- Rollers turn on a fixed 30 mm pin, made to 29.96 mm, four in a row at 54 mm pitch. Each has two ball bearings with a 35 mm bore, but the pin is only 30. Two of these parts per roller fill the difference.
- From the middle of a roller: bearings lie from 8.5 to 25.5 mm on each side, and the roller body ends at 26.5.
- Only the inner rings may touch anything beside them; their side faces reach 44 mm diameter.
- When the pin is pushed through, nothing may be loose inside the roller.
- The bearings are pressed into the roller after this part is in them.
- In a loaded turn up to 12.5 kN passes along the row, from ring to ring.
- 1280 a year.

Each bush is 27 mm long, half the pitch. Two of them meet in the middle of a roller, so they space its bearings without a separate sleeve, and the pin meets nothing loose.

The seat is 35.02 mm and is pressed into the inner ring. That closes the 30 mm bore by about 0.01 mm, which leaves the pin 0.03 mm of play. A flange 1.5 mm thick and 44 mm across stops against the ring and touches nothing else. It stands 0.5 mm beyond the roller body, so neighbouring rollers run 1 mm apart and the side force passes only through bushes and rings.

The smallest contact is where two bushes meet, from 31 to 34 mm diameter inside their chamfers: 12 500 / 153 = 82 MPa, which is easy for this steel.

With 1280 a year, cutting time counts, so the bush is turned from thick-walled tube in free-cutting 11SMnPb30. Seat and bore are cut in one chucking, which keeps the 2.5 mm wall even. A 1 mm chamfer at the flange end leads the pin in.

CAD program (build123d, mm):

```python
"""Rear bush. Pressed into an inner ring. The two of a roller meet in its middle and their flanges keep it from its neighbours, so that no part is loose. z = 0 is the outer face of the flange; the middle of the roller lies at z = 27."""

from build123d import *

LEAD = 0.5  # lead-in chamfer of bores and spigots
JOURNAL_GRIP = 0.02
NARROW_W = 53
FRONT_BEARING = (60, 95, 18)  # 6012-2RS, of other rollers: bore, outside, width; the rear rollers have seats of the same depth
REAR_BEARING = (35, 72, 17)  # 6207-2RS, clearance C3 as both rings are pressed; bears 15 kN, and gets 9.5
ROLLER_SEAT_L = FRONT_BEARING[2]
SPACER_L = NARROW_W - 2 * ROLLER_SEAT_L
REAR_FLANGE_D = 44  # of the two bushes in a rear roller
REAR_GAP = 1
REAR_PITCH = NARROW_W + REAR_GAP
REAR_PIN_D = 30
ON = (Align.CENTER, Align.CENTER, Align.MIN)
CUT = Mode.SUBTRACT


def disc(d, z0, z1, mode=Mode.ADD):
    with Locations((0, 0, z0)):
        Cylinder(d / 2, z1 - z0, align=ON, mode=mode)


def rims(builder, *circles):
    """The round edges of these (diameter, z)."""
    return [e for e in builder.edges().filter_by(GeomType.CIRCLE) for d, z in circles if abs(2 * e.radius - d) < 1e-3 and abs(e.bounding_box().min.Z - z) < 1e-3 and e.bounding_box().size.Z < 1e-3]


d, length = REAR_BEARING[0] + JOURNAL_GRIP, REAR_PITCH / 2
with BuildPart() as bush:
    disc(REAR_FLANGE_D, 0, length - SPACER_L / 2 - REAR_BEARING[2])
    disc(d, 0, length)
    disc(REAR_PIN_D, 0, length, CUT)  # H8
    chamfer(rims(bush, (d, length), (REAR_PIN_D, length)), LEAD)
    chamfer(rims(bush, (REAR_PIN_D, 0)), 1)

result = bush.part
```
